This is the floor of an HO coal tender, 50,000 a year, carrying 1 N of train pull and a 40 N hand press. From mid-length of its top face, x rearward, it meets: two swivelling trucks at x −27.5 and 33.5 (bolster top 3.9 mm down, 1.6 thick, 4.3 hole, each held by a 2 mm screw with a 5.5 head, at least ±10° swing), whose wheel flanges crest 2.5 mm down, 10.4 fore and aft of each pivot and 7.6 off centre, and must take the press before the axles do; a body open 95.8 × 31.8 mm below, with 2 mm screws at x −13 and 11.9; a 3 mm ballast plate with 4.4 holes over the pivots; a coupler at x 46, centred 2.7 down (1.45 thick, 3.4 eye, 2.4 shank, ±10° swing, side springs working between walls 6.8 apart), closed in by a plate on a 1.6 mm screw; and the locomotive's link, 2.5 hole, lying 0.6 down at x −63.2.

So many interfaces in one plane call for a single moulding, in ABS, with a slide for each riveted sill and its steps. The floor is mostly 1.2 mm thick, and the box amidships is cored from above.

Each truck bears on a 7.7 mm ring. Inside it a 4 mm spigot reaches 1.85 mm below the ring, so a screw head seated on it leaves the 1.6 mm bolster 0.25 mm free. Curved pads stand 0.6 mm above the flanges and follow them through ±18°, so a hard press lands on the wheels.

A 1.2 mm high rim locates the body with 0.25 mm at each end and 0.15 mm at each side. Pegs over the pivots place the ballast.

The coupler's pocket is 1.7 mm high, so the shank moves freely; its mouth stops the swing at 10°. The link's pin is 2.3 mm at the root: 1 N at its tip, 5.3 mm up, gives 4.4 MPa. Two webs brace the tongue that carries it.

The model, in FreeCAD:

```python
"""Underframe."""

import FreeCAD as App
import Part
from FreeCAD import Vector
from math import atan2, cos, degrees, hypot, radians, sin, tan

WALL, DRAFT, PLAY, RUN = 1.2, 1, 0.1, 0.25  # RUN is the running clearance of a moulding
WIDTH = 34
FLOOR_Z = 13.5  # top of the floor; the heights of shell and underframe count from it
RIVET_D = 0.5
RIVET_SUNK = 0.05
TREAD_D = 9.6
FLANGE_D = 11
FLANGE_T = 0.7
BACK_TO_BACK = 14.5
AXLE_Z, RAIL_Z = FLANGE_D / 2, (FLANGE_D - TREAD_D) / 2
TRUCK_X = (-27.5, 33.5)
WHEELBASE = 20.8
TRUCK_TOP = 4.1
BOLSTER_T = 1.6
TANK_L = 98
RIM_WALL = 1.1
SCREW_X = (-13, 11.9)
PILOT_D = 1.6
LEAD_IN = 0.3
FRAME_L, SILL_H, SILL_T = 106, 3.1, 1.4
SILL_ROWS, SILL_PITCH, CROSS_BEAM_X, BODY_BOLSTER_X = 1.6, 1.2, (-5.3, 10), (-29.5, 34)  # rivet groups
STEP_X, STEP_H, STEP_W, STEP_RECESS = 51.5, 7.7, 6.2, 0.4
BOX_X, BOX, BOX_H, BOX_EDGE_R, BRAKE_X, BRAKE_Y, BRAKE_L, BRAKE_D = 3.6, (10.2, 8.7), 7.7, 0.6, 0.4, -8, 7.2, 3
PIN_X, PIN_D, PIN_TOP, COLLAR_D, COLLAR_TOP, TONGUE_Z = -63.2, 2.3, 4.7, 3, -0.6, (-3.8, -2)
BOSS_D, BRACKET_Y = 7.8, 15.7
SPIGOT_D, WEIGHT_PEG_H, RIB, RIM_H, CLEAR_D, DRAFT_BOX_X, GUSSET = 4, 3.2, 1, 1.2, 2.4, -38.5, 3
PAD_GAP, PAD_SWEEP = 0.6, 18
PAD_Z = AXLE_Z + FLANGE_D / 2 + PAD_GAP - FLOOR_Z
BOSS_Z = AXLE_Z + TRUCK_TOP - FLOOR_Z
SPIGOT_Z = BOSS_Z - BOLSTER_T - RUN
COUPLER_X = 46
COUPLER_Z = RAIL_Z + 10.1
SWING = 10
POCKET_W, POCKET_H, POCKET_FRONT, PIVOT_D, COVER_PILOT_D = 6.8, 1.7, 4, 3.2, 1.25
SHANK_W = 2.4
SHANK_T = POCKET_H - RUN
POCKET_Z = COUPLER_Z - FLOOR_Z - SHANK_T / 2
SILL_W = POCKET_W + 2 * RIB
SIDES = (-1, 1)


def symmetric(*points):
    """A polygon from its right half."""
    return [*points, *[(-x, y) for x, y in points[::-1] if x]]


def polar(radius, angle):
    return Vector(radius * cos(radians(angle)), radius * sin(radians(angle)), 0)


def prism(points, along):
    """A polygon, extruded."""
    return Part.Face(Part.makePolygon([*points, points[0]])).extrude(along)


def quartet(shape):
    """A shape and its mirror images in all four quadrants."""
    pair = [shape, shape.mirror(Vector(), Vector(0, 1, 0))]
    return pair + [s.mirror(Vector(), Vector(1, 0, 0)) for s in pair]


def frustum(base, tip, height):
    """A block from its base at z = 0 to its tip, up or down."""
    (l, w), (tip_l, tip_w) = base, tip
    wedge = Part.makeWedge(
        -l / 2, 0, -w / 2, -tip_w / 2, -tip_l / 2, l / 2, abs(height), w / 2, tip_w / 2, tip_l / 2
    )
    return wedge.rotated(Vector(), Vector(1, 0, 0), 90 if height > 0 else -90)


def peg(x, z, radius, height):
    """A round peg with draft, up or down from z."""
    tip = radius - abs(height) * tan(radians(DRAFT))
    return Part.makeCone(radius, tip, abs(height), Vector(x, 0, z), Vector(0, 0, height))


def rounded(length, width, radius, height):
    block = Part.makeBox(length, width, height, Vector(-length / 2, -width / 2, 0))
    return block.makeFillet(radius, [e for e in block.Edges if e.BoundBox.ZLength > height / 2])


def drafted_box(length, width, radius, depth):
    """A box with round corners that narrows downwards from z = 0."""
    narrowing = depth * tan(radians(DRAFT))
    core_l, core_w = length - 2 * radius, width - 2 * radius
    lengthwise = frustum((length, core_w), (length - 2 * narrowing, core_w), -depth)
    crosswise = frustum((core_l, width), (core_l, width - 2 * narrowing), -depth)
    corner = Part.makeCone(
        radius - narrowing, radius, depth, Vector(core_l / 2, core_w / 2, -depth), Vector(0, 0, 1), 90
    )
    return lengthwise.multiFuse([crosswise, *quartet(corner)]).removeSplitter()


def side_rivets(spots):
    """Rivet heads on both sides."""
    return [(x, side * (WIDTH / 2 - RIVET_SUNK), z) for x, z in spots for side in SIDES]


def sill_rivets():
    columns = [x + side * SILL_ROWS / 2 for x in (-STEP_X, STEP_X) for side in SIDES]
    columns += [x + side * SILL_PITCH / 2 for x in CROSS_BEAM_X for side in SIDES]
    columns += [x + side * (SILL_ROWS / 2 + k * SILL_PITCH) for x in BODY_BOLSTER_X for side in SIDES for k in range(3)]
    return side_rivets([(x, (side * SILL_ROWS - SILL_H) / 2) for x in columns for side in SIDES])


def box_room():
    room = drafted_box(BOX[0] - 2 * WALL, BOX[1] - 2 * WALL, 0.5, BOX_H - WALL)
    return room.translated(Vector(BOX_X, 0, 0))


end, side_y = FRAME_L / 2, WIDTH / 2
pocket_front = COUPLER_X - POCKET_FRONT

# each follows a flange's crest as the truck swings
crest = (WHEELBASE / 2, (BACK_TO_BACK + FLANGE_T) / 2)
crest_r, crest_angle = hypot(*crest), degrees(atan2(crest[1], crest[0]))
inner_r, outer_r = crest_r - RIB / 2, crest_r + RIB / 2
low, high = crest_angle - PAD_SWEEP, crest_angle + PAD_SWEEP
high_tip = polar(crest_r, high) + polar(RIB / 2, high + 90)
low_tip = polar(crest_r, low) + polar(RIB / 2, low - 90)
outline = Part.Wire([
    Part.Arc(polar(inner_r, low), polar(inner_r, crest_angle), polar(inner_r, high)).toShape(),
    Part.Arc(polar(inner_r, high), high_tip, polar(outer_r, high)).toShape(),
    Part.Arc(polar(outer_r, high), polar(outer_r, crest_angle), polar(outer_r, low)).toShape(),
    Part.Arc(polar(outer_r, low), low_tip, polar(inner_r, low)).toShape(),
])
pads = quartet(Part.Face(outline).extrude(Vector(0, 0, WALL + PAD_Z)))

frame = prism(
    [Vector(x, -side_y, z) for x, z in symmetric((end, -SILL_H), (end - SILL_H * tan(radians(DRAFT)), 0))],
    Vector(0, WIDTH, 0),
)
for side in SIDES:  # corner steps
    step = symmetric((end - STEP_X, -SILL_H), (1.9, -4.4), (2.4, -5.9), (STEP_W / 2, 0.4 - STEP_H), (STEP_W / 2, -STEP_H))
    frame = frame.fuse(prism([Vector(side * STEP_X + x, -side_y, z) for x, z in step], Vector(0, WIDTH, 0)))
spread = 2 * STEP_H * tan(radians(DRAFT))
inside_l, inside_w = FRAME_L - 2 * SILL_T, WIDTH - 2 * SILL_T
frame = frame.cut(
    frustum((inside_l + spread, inside_w + spread), (inside_l, inside_w), STEP_H).translated(Vector(0, 0, -WALL - STEP_H))
)
gap = symmetric(*[(side_y - SILL_T + (h - WALL) * tan(radians(DRAFT)), -h) for h in (SILL_H, STEP_H + 1)])
frame = frame.cut(prism([Vector(-FRAME_L, y, z) for y, z in gap], Vector(2 * FRAME_L, 0, 0)))
for side in SIDES:
    for way in SIDES:
        for recess in (
            symmetric((1.1, -4.9), (1.7, -5.5), (2.3, 0.5 - STEP_H)),
            symmetric((1.15, -SILL_H), (0.7, -4.3)),
        ):
            frame = frame.cut(
                prism([Vector(way * STEP_X + x, -side * side_y, z) for x, z in recess], Vector(0, side * STEP_RECESS, 0))
            )

    # bracket for the uncoupling lever
    bracket = [(-0.1, 0), (-0.1, 0.6), (-0.4, 0.6), (-0.5, 2.1), (-1.1, 2.8), (-1.6, 2.8), (-1.9, 1.8), (-2.6, 1.3), (-3.3, 0.3), (-3.3, 0)]
    bracket = prism([Vector(end + x, -side * BRACKET_Y, z) for x, z in bracket], Vector(0, -side, 0))
    slot = [(0.25, 0.4), (0, 0.65), (-0.25, 0.4), (-0.25, -0.4), (0, -0.65), (0.25, -0.4)]
    slot = [Vector(end - 1.15 + x, -side * BRACKET_Y, 1.3 + z) for x, z in slot]
    slot = Part.Wire([
        Part.Arc(*slot[:3]).toShape(),
        Part.makeLine(slot[2], slot[3]),
        Part.Arc(*slot[3:]).toShape(),
        Part.makeLine(slot[5], slot[0]),
    ])
    frame = frame.fuse(bracket.cut(Part.Face(slot).extrude(Vector(0, -side, 0))))

    inner = side_y - SILL_T + 0.2
    for way in SIDES:  # gussets behind the steps
        gusset = [(way * inner, -SILL_H), (way * (inner - GUSSET), -SILL_H), (way * inner, -SILL_H - GUSSET)]
        frame = frame.fuse(prism([Vector(side * (end - 0.1), y, z) for y, z in gusset], Vector(-side * WALL, 0, 0)))

# centre sill
for side in SIDES:
    corner = Vector((SILL_T - FRAME_L) / 2, side * (SILL_W - RIB) / 2 - RIB / 2, -SILL_H)
    frame = frame.fuse(Part.makeBox(FRAME_L - SILL_T, RIB, SILL_H - WALL, corner))

# draft gear box
draft_box_l = DRAFT_BOX_X + end - 0.1
draft_box_h = -WALL - TONGUE_Z[0]
draft_box = Part.makeBox(draft_box_l, SILL_W, draft_box_h, Vector(0.1 - end, -SILL_W / 2, TONGUE_Z[0]))
draft_box = draft_box.cut(
    Part.makeBox(
        draft_box_l - 2 * RIB, SILL_W - 2 * RIB, draft_box_h, Vector(0.1 - end + RIB, RIB - SILL_W / 2, TONGUE_Z[0])
    )
)
frame = frame.fuse(draft_box)

# drawbar tongue
tongue = [(PIN_X, -COLLAR_D / 2), (0.1 - end, -SILL_W / 2), (0.1 - end, SILL_W / 2), (PIN_X, COLLAR_D / 2)]
frame = frame.fuse(prism([Vector(x, y, TONGUE_Z[0]) for x, y in tongue], Vector(0, 0, TONGUE_Z[1] - TONGUE_Z[0])))
for side in SIDES:
    web = [(PIN_X + COLLAR_D, TONGUE_Z[1]), (0.1 - end, TONGUE_Z[1]), (0.1 - end, 0)]
    frame = frame.fuse(prism([Vector(x, side * WALL - RIB / 2, z) for x, z in web], Vector(0, RIB, 0)))

# drawbar pin, on its collar
frame = frame.fuse(Part.makeCylinder(COLLAR_D / 2, COLLAR_TOP - TONGUE_Z[0], Vector(PIN_X, 0, TONGUE_Z[0])))
frame = frame.fuse(peg(PIN_X, COLLAR_TOP, PIN_D / 2, PIN_TOP - COLLAR_TOP))

# box amidships
box = drafted_box(*BOX, 1, BOX_H - WALL).translated(Vector(BOX_X, 0, -WALL))
box = box.makeFillet(BOX_EDGE_R, [e for e in box.Edges if e.CenterOfMass.z < 0.01 - BOX_H])
frame = frame.fuse(box)
frame = frame.cut(box_room())

# brake cylinder and its flanges
for x, length, d in [(0, BRAKE_L, BRAKE_D), (-2.7, 0.7, BRAKE_D + 0.7), (2.3, 0.7, BRAKE_D + 0.7)]:
    section = [(-d / 2, -1.3), (0, -1.3 - d / 2), (d / 2, -1.3), (d / 2, 0), (-d / 2, 0)]
    section = [Vector(BRAKE_X + x - length / 2, BRAKE_Y + y, z - WALL) for y, z in section]
    section = Part.Wire([
        Part.Arc(*section[:3]).toShape(),
        Part.makeLine(section[2], section[3]),
        Part.makeLine(section[3], section[4]),
        Part.makeLine(section[4], section[0]),
    ])
    frame = frame.fuse(Part.Face(section).extrude(Vector(length, 0, 0)))

# the ring that rests on each bolster
for x in TRUCK_X:
    frame = frame.fuse(peg(x, -WALL, BOSS_D / 2, WALL + BOSS_Z))
    frame = frame.cut(peg(x, BOSS_Z, BOSS_D / 2 - RIB + PLAY, -WALL - BOSS_Z))

# pads over the flanges
for x in TRUCK_X:
    frame = frame.multiFuse([pad.translated(Vector(x, 0, -WALL)) for pad in pads])

# truck spigots
spigot_h = -SPIGOT_Z - WALL
for x in TRUCK_X:
    frame = frame.fuse(peg(x, -WALL, SPIGOT_D / 2 + spigot_h * tan(radians(DRAFT)), -spigot_h))

# pegs for the weight
for x in TRUCK_X:
    frame = frame.fuse(peg(x, 0, SPIGOT_D / 2, WEIGHT_PEG_H))
    frame = frame.cut(Part.makeCylinder(PILOT_D / 2, 2 * STEP_H, Vector(x, 0, -STEP_H)))

# coupler pocket
pocket_back = pocket_front - RIB
frame = frame.fuse(
    Part.makeBox(end - 0.1 - pocket_back, SILL_W, -WALL - POCKET_Z, Vector(pocket_back, -SILL_W / 2, POCKET_Z))
)

# lug that keeps the cover square
narrowing = 2 * RIB * tan(radians(5 * DRAFT))
lug = frustum((RIB, SILL_W / 2), (RIB - narrowing, SILL_W / 2 - narrowing), -RIB)
frame = frame.fuse(lug.translated(Vector(pocket_front - RIB / 2, 0, POCKET_Z)))

# its mouth stops the shank
mouth = end - 0.1 - COUPLER_X
stop_y = mouth * tan(radians(SWING)) + SHANK_W / 2 / cos(radians(SWING))
half = [(-POCKET_FRONT, POCKET_W / 2), (mouth - RIB, POCKET_W / 2), (mouth - RIB, stop_y), (mouth + RIB, stop_y)]
pocket = [*half, *[(x, -y) for x, y in half[::-1]]]
frame = frame.cut(prism([Vector(COUPLER_X + x, y, POCKET_Z) for x, y in pocket], Vector(0, 0, POCKET_H)))

# lead-in for the whiskers
lead_in = symmetric((POCKET_W / 2 + LEAD_IN, POCKET_Z), (POCKET_W / 2, POCKET_Z + LEAD_IN))
frame = frame.cut(prism([Vector(COUPLER_X, y, z) for y, z in lead_in], Vector(mouth - RIB, 0, 0)))

# rim that locates the shell
rim_l, rim_w = TANK_L - 2 * RIM_WALL - 2 * RUN, WIDTH - 2 * RIM_WALL - 3 * PLAY
rim = rounded(rim_l, rim_w, 1.2, RIM_H)
rim = rim.cut(rounded(rim_l - 2 * RIB, rim_w - 2 * RIB, 1.2 - RIB, RIM_H))
frame = frame.fuse(rim)

# the coupler's post runs on through the floor, round the screw's tip
post = Vector(COUPLER_X, 0, POCKET_Z)
frame = frame.fuse(Part.makeCylinder(PIVOT_D / 2, RIM_H - POCKET_Z, post))
frame = frame.cut(Part.makeCylinder(COVER_PILOT_D / 2, STEP_H, post))

for x in SCREW_X:
    frame = frame.cut(Part.makeCylinder(CLEAR_D / 2, WALL, Vector(x, 0, -WALL)))

# room for the shell's gate mark
frame = frame.cut(
    Part.makeBox(RIM_WALL + PLAY, 6, 0.5, Vector((TANK_L - RIM_WALL) / 2 - (RIM_WALL + PLAY) / 2, -3, -0.5))
)

frame = frame.multiFuse([Part.makeSphere(RIVET_D / 2, Vector(*spot)) for spot in sill_rivets()])

result = frame.removeSplitter()
Part.show(result)
```
